This part guides a sprung pawl that locks a carriage to a fixed rack. Datum: the front face of the 6 mm carriage plate, at pawl level; x right, y up, z forward, in mm.

- Plate window: x −28.15 to 24.15, 37.3 high, centred on y = 0. M4 threads at (±34, ±17).
- Rack, passing upright: x 1 to 17, z −31 to −23, teeth toward −x.
- Pawl: 20 × 24 × 8, x −16 to 4 when engaged, in the rack's plane; it withdraws 7 toward −x.
- Its slide: x −20 to 29, 24 high, z 4.3 to 19.7, joined to the pawl through the window. A 7 mm coil spring behind it needs a seat at x = −27, z = 12.
- Two cables enter from −x at y = ±8, z = 12, with M5 adjusters.
- A flat cover closes it at z = 20. A bar lies above y = 23.2.
- 200 N along the rack. Ten a year, indoors.

Crossing ways, a rack channel and cable bores in one body would take many milling set-ups, so for ten a year it is printed solid in PETG, front face down.

A 78 × 46 × 20 mm body lies on the plate and holds the slide with 0.3 mm of play. A 52 × 37 mm nose reaches 32 mm back through the window with 0.15 mm around it, so the pawl's load along the rack passes into the plate's edge. The screws' sleeves have only 0.1 mm of play in their holes and would meet it first, so the screws are tightened with the nose pushed up against the window's upper edge, where it presses when the carriage is pushed down. The load acts 24 mm behind the middle of that edge, and the screws hold the tilt: 200 × 24 / 40 = 120 N on the upper pair, 40 mm above the body's lower edge, or 60 N each, which is little for M4. The pawl bears on about 16.7 × 8 mm: 200 / 134 = 1.5 MPa. A 6.7 mm wall behind the rack stops it from backing away from the teeth.

The left wall is 12 mm thick and takes M5 heat-set inserts for the adjusters. The four screw holes are 6.2 mm, room for steel sleeves that carry the preload past the plastic.

The part in FreeCAD (millimetres):

```python
"""Pawl housing."""

import FreeCAD as App
import Part
from FreeCAD import Vector

SMALL = 20
BENCH_D = 560
COLUMN_X = 56
FOOT_T = 12
FOOT_Y = BENCH_D / 2 + FOOT_T  # rear face of the fixed plate that carries the rack
SUPPORT_H = 31
ROD_Y = FOOT_Y + SUPPORT_H
MODULE = 1.5
RACK_W = 16
RACK_T = 8
RACK_X = 65
BLOCK_H = 21
PLATE_T = 6  # the carriage plate
PLATE_Y = ROD_Y - BLOCK_H  # its rear face
BACK_Y = PLATE_Y - PLATE_T  # its front face, the datum
LIMITER = {4: (6, 4.3), 5: (8, 5.3)}  # outside and bore of the metal sleeves that take a screw's preload through plastic
PAWL_L = 20
PAWL_H = 24
PAWL_PULL = 7
PAWL_X = RACK_X - RACK_W / 2 + 2 * MODULE - PAWL_L  # its back
SLIDE_X = -20
SLIDE_L = 49
PAWL_WIRE_Z = 8
LOCK_W = 78
LOCK_H = 46
LOCK_NOSE, LOCK_NOSE_H, LOCK_FLOOR, LOCK_PLAY = (-28, 24), 37, 4, 0.3
LOCK_SCREWS = [(sx * 34, sz * 17) for sx in (-1, 1) for sz in (-1, 1)]
WIRE_HOLE = 2.2
INSERT_L = {4: 5, 5: 8}  # heat-set inserts, in holes 1 over their thread
X, Z = Vector(1, 0, 0), Vector(0, 0, 1)
SIDES = (-1, 1)


def rounded_rectangle(x, width, height, radius):
    """A face on XY with round corners, centred on (x, 0)."""
    dx, dy = width / 2 - radius, height / 2 - radius
    corners = [(x + dx, dy), (x - dx, dy), (x - dx, -dy), (x + dx, -dy)]
    arcs = [Part.makeCircle(radius, Vector(cx, cy, 0), Z, 90 * i, 90 * i + 90) for i, (cx, cy) in enumerate(corners)]
    edges = []
    for i, arc in enumerate(arcs):
        following = arcs[(i + 1) % 4]
        edges += [arc, Part.makeLine(arc.valueAt(arc.LastParameter), following.valueAt(following.FirstParameter))]
    return Part.Face(Part.Wire(edges))


def holes(points, diameter, depth):
    """Round holes, as a list of cylinders to take away."""
    return [Part.makeCylinder(diameter / 2, depth, Vector(x, y, 0)) for x, y in points]


def lock_nose(play):
    """The section of the housing's nose, about the pawl's level."""
    return rounded_rectangle(
        sum(LOCK_NOSE) / 2, LOCK_NOSE[1] - LOCK_NOSE[0] + 2 * play, LOCK_NOSE_H + 2 * play, 3 + play
    )


PAWL_BACK, RACK_FACE, LOCK_WIRE_Z = PAWL_X - COLUMN_X, BACK_Y - ROD_Y + RACK_T / 2, (LOCK_FLOOR + SMALL) / 2
LIMITER_HOLE = {thread: outside + 0.2 for thread, (outside, _) in LIMITER.items()}

way, rear = PAWL_H + 2 * LOCK_PLAY, RACK_FACE - RACK_T - 1
housing = rounded_rectangle(0, LOCK_W, LOCK_H, 2).extrude(Vector(0, 0, SMALL))
housing = housing.fuse(lock_nose(0).extrude(Vector(0, 0, rear)))

cuts = holes(LOCK_SCREWS, LIMITER_HOLE[4], SMALL)
cuts.append(  # the pawl's way
    Part.makeBox(
        PAWL_PULL + PAWL_L + 2 * LOCK_PLAY, way, SMALL - rear,
        Vector(PAWL_BACK - PAWL_PULL - LOCK_PLAY, -way / 2, rear),
    )
)
cuts.append(  # the slide's
    Part.makeBox(
        PAWL_PULL + SLIDE_L + 2 * LOCK_PLAY, way, SMALL,
        Vector(SLIDE_X - PAWL_PULL, -way / 2, LOCK_FLOOR),
    )
)
rack_way = RACK_W + 2 * LOCK_PLAY
cuts.append(  # the rack's; the wall beside it backs the rack
    Part.makeBox(
        rack_way, LOCK_H, 2 * RACK_T,
        Vector(RACK_X - COLUMN_X - rack_way / 2, -LOCK_H / 2, RACK_FACE + 1 - 2 * RACK_T),
    )
)
for s in SIDES:
    start = Vector(-LOCK_W / 2, s * PAWL_WIRE_Z, LOCK_WIRE_Z)
    cuts.append(Part.makeCylinder(6 / 2, INSERT_L[5] + 2, start, X))
    cuts.append(Part.makeCylinder(WIRE_HOLE / 2, LOCK_W / 2, start, X))

for tool in cuts:
    housing = housing.cut(tool)

result = housing.removeSplitter()
Part.show(result)
```
